- Lower shell of a 76 mm pocket compass; it carries everything else. Datum: centre of its underside, z up, north +y.
- The lid's 76 mm rim lands at z = 10.
- A ring with a 74.09 mm skirt presses in from above and seats at z = 5.5.
- Hinge piece, 22 mm wide: its 3 mm thick foot stands at y = 27.8 to 30.8 and reaches down to z = 1.12; it passes out through the wall above z = 6.2. Its 2.5 mm pin (y = 36.8, z = 10.3) enters from the side.
- Compass pivot: 2.03 mm press seat at the centre.
- Pendant: 3.9 mm spigot, south, z = 6.8.
- Catch spring: two 1.5 mm rivets at (-21.0, -20.5) and (-24.5, -17.0), flush below.
- Loads: 30 N tug on the pendant; 750 N mm at the hinge.
- Handled daily. 2,000 a year, no press tools.

Turned from bar, this shell would take 386 g of brass to leave about 73 g, and drawing needs press tools. I spin it from 1.52 mm C260 sheet, which is ductile enough. The outer corner radius is 5 mm, so the inside is 3.48 mm, over twice the sheet.

Spinning does not hold a press fit, so the top is bored to 74 mm down to z = 5.5. That leaves a 1 mm wall and a 0.52 mm ledge for the ring to land on.

The hinge sets where the lid sits, so its foot gets a milled mortise, 3.1 mm wide and 0.5 mm deep, with 1.02 mm of floor left under it. A 22.2 mm notch lets the hinge through the wall, and a shallower one, 28 mm wide, lets the pin in from the side. The pivot's hole is 2 mm for 0.03 mm of interference. The rivet holes are countersunk from below. The shell is lacquered against handling.

The model, in FreeCAD:

```python
"""Body."""

import FreeCAD as App
import Part
from FreeCAD import Vector

CASE_R = 38
SEAM = 10
CORNER = 5
BODY_T = 1.52
SEAT_R, SEAT_Z = 37, 5.5  # bore for the bezel, which is pressed down onto its ledge
HINGE_Y = 36.8
HINGE_Z = 10.3
HINGE_L = 22
LEG_Y = (-9, -6)
SOLDER_GAP = 0.05
MORTISE_L, MORTISE_DEPTH, MORTISE_CORNER = 25, 0.5, 1.3  # in the floor: it locates the body leaf's leg
BODY_NOTCH = (HINGE_L + 0.2, 4.1)
PIN_NOTCH = (28, 1.9)
RIVET_HOLE = 1.6
RIVET_HEAD = 2.4
PIVOT_HOLE = 2
PENDANT_Z = 6.8
PENDANT_HOLE = 4
CATCH_T = 0.76
CATCH_Y = 34.2
CATCH_FLAT = 6
CATCH_R = 26
CATCH_ARC = 45
CATCH_ROOT = 12
SPRING_RIVET_AT = 4.8
SPRING_RIVET_PITCH = 5
MORTISE_Y, MORTISE_W = HINGE_Y + sum(LEG_Y) / 2, LEG_Y[1] - LEG_Y[0] + 2 * SOLDER_GAP


def hinge_notch(leaf_notch, z):
    """Room for a hinge leaf, and beside it the way in for the pin."""
    leaf, pin = [
        Part.makeBox(width, 2 * CORNER, 2 * depth, Vector(-width / 2, CASE_R - CORNER, z - depth))
        for width, depth in (leaf_notch, PIN_NOTCH)
    ]
    return leaf.fuse(pin)


ROOT = App.Placement(
    Vector(-CATCH_FLAT / 2, CATCH_R + CATCH_T - CATCH_Y, 0), App.Rotation(Vector(0, 0, 1), -CATCH_ARC)
) * App.Placement(Vector(-CATCH_ROOT / 2, -CATCH_R - CATCH_T, 0), App.Rotation())
SPRING_RIVETS = [
    ROOT.multVec(Vector(side * SPRING_RIVET_PITCH / 2, SPRING_RIVET_AT, 0)) for side in (1, -1)
]

# spun cup with the bezel seat and the pivot hole
corner = Vector(CASE_R - CORNER, 0, CORNER)
diagonal = Vector(1, 0, -1).normalize()
floor = Part.makePolygon([
    Vector(CASE_R - CORNER, 0, BODY_T),
    Vector(PIVOT_HOLE / 2, 0, BODY_T),
    Vector(PIVOT_HOLE / 2, 0, 0),
    Vector(CASE_R - CORNER, 0, 0),
])
outer_corner = Part.Arc(
    Vector(CASE_R - CORNER, 0, 0), corner + diagonal * CORNER, Vector(CASE_R, 0, CORNER)
).toShape()
wall = Part.makePolygon([
    Vector(CASE_R, 0, CORNER),
    Vector(CASE_R, 0, SEAM),
    Vector(SEAT_R, 0, SEAM),
    Vector(SEAT_R, 0, SEAT_Z),
    Vector(CASE_R - BODY_T, 0, SEAT_Z),
    Vector(CASE_R - BODY_T, 0, CORNER),
])
inner_corner = Part.Arc(
    Vector(CASE_R - BODY_T, 0, CORNER),
    corner + diagonal * (CORNER - BODY_T),
    Vector(CASE_R - CORNER, 0, BODY_T),
).toShape()
profile = Part.Face(Part.Wire([floor, outer_corner, wall, inner_corner]))
body = profile.revolve(Vector(0, 0, 0), Vector(0, 0, 1), 360)

body = body.cut(hinge_notch(BODY_NOTCH, HINGE_Z))

mortise = Part.makeBox(
    MORTISE_L,
    MORTISE_W,
    BODY_T,
    Vector(-MORTISE_L / 2, MORTISE_Y - MORTISE_W / 2, BODY_T - MORTISE_DEPTH),
)
upright = [e for e in mortise.Edges if abs(e.tangentAt(e.FirstParameter).z) > 0.9]
mortise = mortise.makeFillet(MORTISE_CORNER, upright)
body = body.cut(mortise)

# spring rivets, countersunk from below
for at in SPRING_RIVETS:
    hole = Part.makeCylinder(RIVET_HOLE / 2, SEAM, at)
    head = Part.makeCone(RIVET_HEAD / 2, 0, RIVET_HEAD / 2, at)
    body = body.cut(hole.fuse(head))

pendant_hole = Part.makeCylinder(PENDANT_HOLE / 2, CASE_R, Vector(0, 0, PENDANT_Z), Vector(0, -1, 0))
body = body.cut(pendant_hole)

result = body.removeSplitter()
Part.show(result)
```
